Please design the base of a bathroom scale: it ties four lever fulcrums to four feet and is seen through a 300 mm square glass top.

Datum: scale centre, floor at z = 0, front at +y.

- Rubber pads, 24 mm across and 8 mm thick, are glued underneath at (±113.1, ±121.5).
- Each fulcrum foot, up to 26 mm wide, needs a flat seat at z = 10. It is held by a 6 mm tubular rivet at (±105.5, ±105.2) and a 4 mm peg at (±110.6, ±116.1).
- A channel 28 mm wide lies flat along the middle from y = 76 back to −131, widening to 48 mm behind y = −98. Its 3 mm rivets are at (−4, 67), (−4, −17) and (0, −88).
- A 7 mm clip hangs through at (0, −113), a 3 mm shaft end at (0, 50).

Moving parts come down to z = 13.2. Worst load: 1,620 N on one front fulcrum, with 150 N down at (0, −113). Damp floors; 100,000 a year.

The seats at z = 10 over 8 mm pads leave 2 mm for the sheet, so I use 2 mm DC01 drawing steel in one pressing. Each fulcrum stands over its pad, so most of the load goes straight down.

The outline is an open X with round ends of 23.5 mm radius and a rear tongue for the channel's wide end. Flat sheet would be limp between the feet. The edge therefore rises 2.5 mm above the floor of the pressing and turns down to 2.5 mm above the ground. Two curved ribs, 10 mm wide and 2 mm high, run from front to rear beside the channel. Everything stays below z = 12.5, clear of the moving parts.

At this volume it is blanked, drawn and trimmed. The tightest inside radii are 1.5 mm, less than the sheet, so a second stroke restrikes them. Holes are pierced after drawing, so that they keep their places: 0.2 mm over the tubular rivets and pegs, 0.1 mm over the solid rivets, and openings of 12 and 6 mm for the clip and shaft. Chrome plating protects it from damp.

CAD program (CadQuery, mm):

```python
"""Base."""

from math import asin, atan2, cos, hypot, pi, radians, sin, tan
import cadquery as cq

POST_X, POST_Y, LEVER_ANGLE = 111, 117, 25
SIN, COS = sin(radians(LEVER_ANGLE)), cos(radians(LEVER_ANGLE))
SPRING_Y = -113
PAD_H = 8
BASE_T, SKIRT_Z, RIM_H, RIM_R = 2, 2.5, 2.5, 3.5
FLOOR_Z = PAD_H + BASE_T
FRONT_FOOT_U, REAR_FOOT_U, FOOT_R = -2, -6, 23.5
RIB_END, RIB_BEND, RIB_R, RIB_W, RIB_H = (86, 93), (66, 32), 42, 10, 2
EYELET_U, EYELET_D = 13, 6
PEG_U = 1
PEG_D = 4
DIAL_Y = 50
BRIDGE_LEGS = (-8, 58)
RIVET_D, RIVETS = 3, [(-4, BRIDGE_LEGS[0] - 9), (-4, BRIDGE_LEGS[1] + 9), (0, -88)]
SIDES = [(-1, 1), (1, 1), (-1, -1), (1, -1)]  # the front posts first


def post(i, u=0):
    """A point at post i, u inboard along its lever."""
    sx, sy = SIDES[i]
    return sx * (POST_X - u * SIN), sy * (POST_Y - u * COS)


def both_sides(points):
    return points + [(-x, *rest) for x, *rest in reversed(points)]


def belt(circles, inset=0, z=0):
    """An outline at z that runs anticlockwise round the circles (x, y, r); a negative r is a hollow."""
    rounds, runs = [(x, y, r - inset) for x, y, r in circles], []
    for (ax, ay, ra), (bx, by, rb) in zip(rounds, rounds[1:] + rounds[:1]):
        way = atan2(by - ay, bx - ax) + asin((ra - rb) / hypot(bx - ax, by - ay))
        ox, oy = sin(way), -cos(way)
        runs.append(((ax + ox * ra, ay + oy * ra), (bx + ox * rb, by + oy * rb)))
    outline = cq.Workplane("XY", origin=(0, 0, z)).moveTo(*runs[0][0])
    for (_, q), nxt in zip(runs, runs[1:] + runs[:1]):
        outline = outline.lineTo(*q).tangentArcPoint(nxt[0], relative=False)
    return outline.close()


def level(part, z):
    """The edges that lie flat at z."""
    def is_level(e):
        box = e.BoundingBox()
        return abs(box.zmin - z) + box.zmax - box.zmin < 1e-3

    return part.edges().filter(is_level).vals()


def base_outline(inset=0, z=0):
    front, rear = post(1, FRONT_FOOT_U), post(3, REAR_FOOT_U)
    half = [(30, -130, 10), (59, -122, -10), (77.5, -124, -12), (*rear, FOOT_R), (139, 4, -85), (*front, FOOT_R), (55, 135, -32)]
    return belt(both_sides(half), inset, z)


def base_form(inset):
    """All that lies under the base's upper face, or under a face that much further in."""
    rim, floor, slope = FLOOR_Z + RIM_H - inset, FLOOR_Z - inset, 55
    (ex, ey), (bx, by), half = RIB_END, RIB_BEND, RIB_W / 2 - inset * tan(pi / 8)
    form = base_outline(inset, SKIRT_Z).extrude(rim - SKIRT_Z)
    form = form.faces(">Z").edges().fillet(RIM_R - inset)

    # the pocket inside the rim, its walls sloping in from the rim to the floor
    pocket = (
        base_outline(RIM_R + 0.2 + (RIM_R - inset) * tan(radians(slope / 2)), floor)
        .extrude(RIM_H + 1)
        .faces("<Z")
        .edges()
        .chamfer(RIM_H, RIM_H / tan(radians(slope)))
    )
    form = form.cut(pocket)

    # the ribs, rooted 1 mm below the floor
    rib = (
        belt(
            [(ex, -ey, half), (bx, -by, half - RIB_R), (bx, by, half - RIB_R), (ex, ey, half), (bx, by, half + RIB_R), (bx, -by, half + RIB_R)],
            z=floor - 1,
        )
        .extrude(RIB_H + 1)
        .faces(">Z")
        .edges()
        .chamfer(RIB_H)
    )
    for turn in (0, 180):
        form = form.union(rib.rotate((0, 0, 0), (0, 0, 1), turn))

    crest = form.faces(">Z").val().innerWires()[0].Edges()
    form = form.newObject(crest + level(form, floor + RIB_H)).fillet(RIM_R - inset)
    return form.newObject(level(form, floor)).fillet(1.8 + inset)


BASE_HOLES = [(*post(i, u), d) for i in range(4) for u, d in ((EYELET_U, EYELET_D + 0.2), (PEG_U, PEG_D + 0.2))]
BASE_HOLES += [(x, y, RIVET_D + 0.1) for x, y in RIVETS] + [(0, SPRING_Y, 12), (0, DIAL_Y, 6)]

top, under = base_form(0), base_form(BASE_T)
holes = cq.Workplane("XY")
for x, y, d in BASE_HOLES:
    holes = holes.moveTo(x, y).circle(d / 2)
base = top.cut(under).cut(holes.extrude(2 * FLOOR_Z))

result = base
```
